Under each motor of a small outdoor quadcopter, a foot carries the landing load from a rubber bumper up to the motor's seat. Take the seat's flat underside as datum: it is 33 mm across, with an 8 mm opening in the middle. Four M3 x 10 screws with 0.5 mm washers come up from below, at radius 8 mm (45 and 225 degrees) and 9.5 mm (135 and 315 degrees). They also hold the foot, pass the 4.4 mm seat, and must enter the motor's 3.5 mm thread by about 3 mm without coming through. Three cooling slots, 6 x 3.6 mm, lie at radius 9.3 mm, at 90, 180 and 270 degrees, and need air. The bumper's top, 20 mm across, is 25 mm below the datum; its central 2.9 mm tapping screw reaches 10 mm higher. A landing gives 155 N. The fan's airstream starts at radius 18 mm. Twenty are needed a year.

The bumper does the cushioning, so the foot can be stiff: a hollow ASA dome with 2 mm walls. It is printed upside down on its top plate, and dome and post close in on each other without supports.

The plate is 2 mm thick. With the washer and the seat, that leaves 10 - 0.5 - 2 - 4.4 = 3.1 mm of screw in the motor, 0.4 mm short of coming through. Four 7.4 mm ways from below let screws, 7 mm washers and driver in. Cut out sideways at the sole, 5.5 mm high, they also stay open as air inlets once the bumper is on, and three slots in the plate pass the air to the motor.

A central post takes the bumper's screw in a 2.3 mm pilot, 12 mm deep. The seat has only an opening above that post, so a 2 mm rib ties it to the wall, on the side that has no cooling slot. The dome is 33 mm across, which keeps it out of the airstream.

CAD program (build123d, mm):

```python
"""Foot. A hollow dome under the motor seat. Its post takes the bumper's screw; cooling air comes in by the ways for the motor screws.
z = 0 is the sole, on the bumper's top; the seat's underside, the brief's datum, is at z = 25."""

import math
from build123d import *

SEAT_Z = 35
SEAT_R = 16.5
MOTOR_HOLES = [(8, 45), (9.5, 135), (8, 225), (9.5, 315)]  # 16 x 19 motor cross, M3: radius, and angle from the leads
MOTOR_VENTS, MOTOR_VENT_AT, MOTOR_VENT = 3, 9.3, (6, 3.6)  # cooling slots through motor base, seat and foot
M3_CLEAR = 3.4
BUMPER_H = 10
FOOT_H = SEAT_Z - BUMPER_H
FOOT_PLATE, FOOT_WALL, FOOT_WAIST, SOLE_R, SOLE_T = 2, 2, 14, 11, 2.5
FOOT_ACCESS, FOOT_INLET_H = 7.4, 5.5  # ways for the motor screws and the cooling air
FOOT_POST_R, FOOT_RIB, FOOT_PILOT, FOOT_PILOT_L = 3.8, 2, 2.3, 12  # the post for the bumper's screw
CHAMFER = 0.5
UP = (Align.CENTER, Align.CENTER, Align.MIN)


def polar(r, angle):
    return r * math.cos(math.radians(angle)), r * math.sin(math.radians(angle))


def motor_holes(turn=0):
    return [polar(r, angle + turn) for r, angle in MOTOR_HOLES]


def motor_vents(turn=0):
    with BuildSketch() as slots:
        with PolarLocations(MOTOR_VENT_AT, MOTOR_VENTS, start_angle=90 + turn, angular_range=270):
            SlotOverall(*MOTOR_VENT, rotation=90)
    return slots.sketch


vents = motor_vents()
with BuildPart() as part:
    with BuildSketch(Plane.XZ):
        with BuildLine():
            Polyline((SOLE_R, 0), (0, 0), (0, FOOT_H), (SEAT_R - CHAMFER, FOOT_H), (SEAT_R, FOOT_H - CHAMFER), (SEAT_R, FOOT_WAIST))
            TangentArc((SEAT_R, FOOT_WAIST), (SOLE_R, 0), tangent=(0, -1))
        make_face()
        with BuildLine():
            inner, ceiling, valley = SEAT_R - FOOT_WALL, FOOT_H - FOOT_PLATE, SOLE_R - 1
            Polyline((valley, SOLE_T), (FOOT_POST_R, SOLE_T + valley - FOOT_POST_R), (FOOT_POST_R, ceiling), (inner, ceiling), (inner, FOOT_WAIST))
            TangentArc((inner, FOOT_WAIST), (valley, SOLE_T), tangent=(0, -1))
        make_face(mode=Mode.SUBTRACT)
    revolve(axis=Axis.Z)
    with BuildSketch(Plane.XZ):
        Polygon((0, SOLE_T), (valley + 1, SOLE_T), (inner + 1, FOOT_WAIST - 4), (inner + 1, ceiling), (0, ceiling), align=None)
    extrude(amount=FOOT_RIB / 2, both=True)
    Cylinder(FOOT_PILOT / 2, FOOT_PILOT_L, align=UP, mode=Mode.SUBTRACT)
    with Locations(*motor_holes()):
        Cylinder(M3_CLEAR / 2, FOOT_H, align=UP, mode=Mode.SUBTRACT)
        Cylinder(FOOT_ACCESS / 2, FOOT_WAIST, align=UP, mode=Mode.SUBTRACT)
    with Locations(*[Rot(0, 0, angle) * Pos(r, 0) for r, angle in MOTOR_HOLES]):
        Box(SEAT_R, FOOT_ACCESS, FOOT_INLET_H, align=(Align.MIN, Align.CENTER, Align.MIN), mode=Mode.SUBTRACT)
    extrude(Plane.XY.offset(ceiling) * vents, amount=FOOT_PLATE, mode=Mode.SUBTRACT)

result = part.part
```
